Between the user and the hot glass of a vacuum oven door we want a clear outer cover. It lies against the back of a steel door face, behind a window 210 mm wide and 204 high. The datum is the window's middle, seen from outside.

The space inside the door frame is 253.6 x 260.6 mm. Two steel retainers press the cover against the face along its top and bottom, from 107.3 mm above and below the middle outward. Their M3 screws pass at x ±70, height ±117.3. Four springs, 12 mm in diameter, must bear on the steel face itself at x ±104.8, height ±117.3. A latch at x 120, height 0 needs 10.5 mm radius free, and buffer screws at x -113.5, height ±104 need 2 mm.

With the oven under vacuum, the glass is 7.5 mm behind the cover and may reach 180 °C. Allow for the cover itself warming to 100 °C. It must stay clear, and survive a knock from a tray. Yearly quantity: 600.

Polycarbonate suits a clear cover that may be knocked while warm. Acrylic is more brittle and softens near 100 °C. I use 2 mm sheet. How warm it really gets in front of 180 °C glass must be measured.

The sheet is 230 x 255 mm with 4 mm corners. It overlaps the window by 10 mm at the sides and 25.5 mm above and below, where the retainers grip a band about 20 mm wide.

Warming by 80 K lengthens the 234.6 mm between upper and lower screws by 234.6 x 65e-6 x 80 = 1.2 mm, or 0.6 mm at each end. The 4.5 mm holes give an M3 screw 0.75 mm each way, so the sheet can grow without pulling on them. Four 12.6 mm holes let the springs through to the steel, so their force does not rest on warm plastic, though the growing sheet may nudge them sideways.

A 12 mm radius notch in the right edge clears the latch, and two smaller ones on the left clear the buffer screws. A steel-rule die cuts the outline and holes cold, so no edge is charred.

CAD program (build123d, mm):

```python
"""Shield."""

from build123d import *

BUFFERS = [(-113.5, y) for y in (-104, 104)]
PANE_W = 228
PANE_H = 253
PAD = 22
PAD_EDGE = 1.8
SHIELD_T = 2
SPRING_D = 12
SPRING_X, SPRING_Y = PANE_W / 2 + PAD_EDGE - PAD / 2, PANE_H / 2 + PAD_EDGE - PAD / 2
SPRINGS = [(SPRING_X, SPRING_Y), (-SPRING_X, SPRING_Y), (-SPRING_X, -SPRING_Y), (SPRING_X, -SPRING_Y)]
DOOR_SCREWS = [(x, y) for y in (SPRING_Y, -SPRING_Y) for x in (-70, 70)]
LATCH_X = 120
STOP_R = 9
CUT = Mode.SUBTRACT

with BuildPart() as shield:
    with BuildSketch():
        RectangleRounded(PANE_W + 2, PANE_H + 2, 4)
        with Locations((LATCH_X, 0)):
            Circle(STOP_R + 3, mode=CUT)
        with Locations(*[(x - 2, y) for x, y in BUFFERS]):
            Circle(4.5, mode=CUT)
    extrude(amount=-SHIELD_T)
    with Locations(*SPRINGS):
        Hole(SPRING_D / 2 + 0.3)
    with Locations(*DOOR_SCREWS):
        Hole(2.25)

result = shield.part
```
